A servo lies in an open-topped foot box, flush with the rim, and a lid has to keep it down when its torque of 0.98 N m tries to lift one end with about 25 N; 40 lids are made a year. From the middle of the box's width, on the rim, the box reaches 30.25 to each side, 22.5 forward and 20.8 back, with 3 mm corners, and takes 2 mm countersunk screws 26 to each side at 18.5 forward and 17 back. The foot rolls about a fore-aft axis 10.75 mm towards the inner side and 10 below the rim, and it must tilt its outer edge up by 25 degrees under a leg bar that reaches 9.5 mm forward and 9.5 back, and whose lower corner, of 2.5 mm radius, is centred 30 mm outward of that axis and 30 above it.

The leg bar sets the thickness. At 25 degrees the centre of its corner is 30 x cos 25 - 30 x sin 25 = 14.5 mm from the axis, measured square to the lid. Less the 2.5 mm radius, that leaves 12.0, and the rim already takes 10. So the lid is 2 mm thick and comes right up to the bar at full tilt, with nothing to spare. At 3 mm the foot would stop at about 23.6 degrees.

For the same reason nothing may stand proud under the bar. The screws, 18.5 forward and 17 back, lie clear of it, as it reaches only 9.5 each way. Their holes are countersunk to 4 mm to suit the countersunk heads, which takes 0.9 mm and leaves 1.1 under them.

The outline follows the box, so the servo's whole case is covered and the 25 N goes to screws near both ends. The upper edge has a 0.4 mm chamfer. It prints flat in PLA with the countersinks up, without support.

CAD program (CadQuery, mm):

```python
"""Foot lid."""

import cadquery as cq

LEAD_IN = 0.4
FORK_MID = 15.2
IDLER_T = 5.6
FOOT_IN = 19.5
FOOT_OUT = 41
FOOT_FRONT = 22.5
FOOT_LID = 2
FOOT_R = 3
FOOT_BACK = FORK_MID + IDLER_T
FOOT_PATTERN = [(x, y) for x in (-26, 26) for y in (-18.5, 17)]


def make_foot_lid():
    return (
        cq.Workplane("XY", origin=(0, -FOOT_FRONT, 0))
        .box(FOOT_IN + FOOT_OUT, FOOT_FRONT + FOOT_BACK, FOOT_LID, centered=(True, False, False))
        .edges("|Z")
        .fillet(FOOT_R)
        .faces(">Z")
        .edges()
        .chamfer(LEAD_IN)
        .faces(">Z")
        .workplane(origin=(0, 0, FOOT_LID))
        .pushPoints(FOOT_PATTERN)
        .cskHole(2.2, 4, 90)
    )


result = make_foot_lid()
```
